In a desk lamp's friction joints, a nut on each end of an M4 axle sets the grip. The metal round it carries 12 V, and users touch the nut.

Heights are from the insulating washer on which the nut bears (9 mm across):
- The axle's end stands 4.9 to 5.1 mm high.
- The washer lies in a steel cup, 10.2 mm in diameter, whose rim is 4.5 mm high and 17 mm across. The cup is live. The nut should cover its opening but never bottom on the rim.
- The thread is in a knurled brass insert, 6 mm long and 5.5 across, with a 5 mm waist over its middle 2 mm.

The joint is clamped with up to 330 N, or 420 N if its faces are oily, and is set with a common hand tool. Six go in each lamp: 120,000 a year.

The thread needs metal and the hand needs insulation, so black PA6-GF30 is moulded over the brass insert. The insert ends flush with the plastic underneath, so the stiffer brass takes most of the clamp's force on the washer. Its waist keys it against pulling out.

The body is 9.8 mm across at the foot and widens to 10.0 for draft, still 0.1 mm a side clear of the cup. That leaves 2.15 mm of plastic round the insert.

A flange 15.5 mm across and 3.5 thick covers the cup's opening. It starts 5.5 mm above the washer, so 1 mm is left to the rim for tightening. Mould parting under the flange frees both shapes.

A 6 mm hexagon socket, 2 mm deep, takes the key. Beneath it 1 mm of plastic closes the axle's hole. The top edge is rounded to 0.6 mm for the fingers.

CAD program (FreeCAD, mm):

```python
"""Cap nut."""

import math

import FreeCAD as App
import Part
from FreeCAD import Vector

CAP_D, CAP_H, CAP_FLANGE = 15.5, 9, 3.5
CAP_BODY_D, CAP_KEY, CAP_KEY_DEPTH, INSERT_D, INSERT_WAIST_D, INSERT_L = 9.8, 6, 2, 5.5, 5, 6
AXLE_D = 4


def washer(outside, bore, thickness):
    return Part.makeCylinder(outside / 2, thickness).cut(Part.makeCylinder(bore / 2, thickness))


def make_insert():
    """Its two collars are knurled."""
    waist = washer(INSERT_D, INSERT_WAIST_D, INSERT_L / 3).translated(Vector(0, 0, INSERT_L / 3))
    return washer(INSERT_D, AXLE_D, INSERT_L).cut(waist)


flange = Part.makeCylinder(CAP_D / 2, CAP_FLANGE, Vector(0, 0, CAP_H - CAP_FLANGE))
top_edges = [e for e in flange.Edges if e.BoundBox.ZMin > CAP_H - CAP_FLANGE / 2]
flange = flange.makeFillet(0.6, top_edges)
axle = Part.makeCylinder(AXLE_D / 2, INSERT_L)

# socket for the key that sets the friction
key_r = (CAP_KEY + 0.1) / math.cos(math.pi / 6) / 2
corners = [
    Vector(key_r * math.cos(i * math.pi / 3), key_r * math.sin(i * math.pi / 3), CAP_H)
    for i in range(6)
]
socket = Part.Face(Part.makePolygon(corners + corners[:1])).extrude(Vector(0, 0, -CAP_KEY_DEPTH))

body_h = CAP_H - CAP_FLANGE
body = Part.makeCone(CAP_BODY_D / 2, CAP_BODY_D / 2 + body_h * math.tan(math.radians(1)), body_h)

result = body.fuse(flange).cut(make_insert()).cut(axle).cut(socket).removeSplitter()
Part.show(result)
```
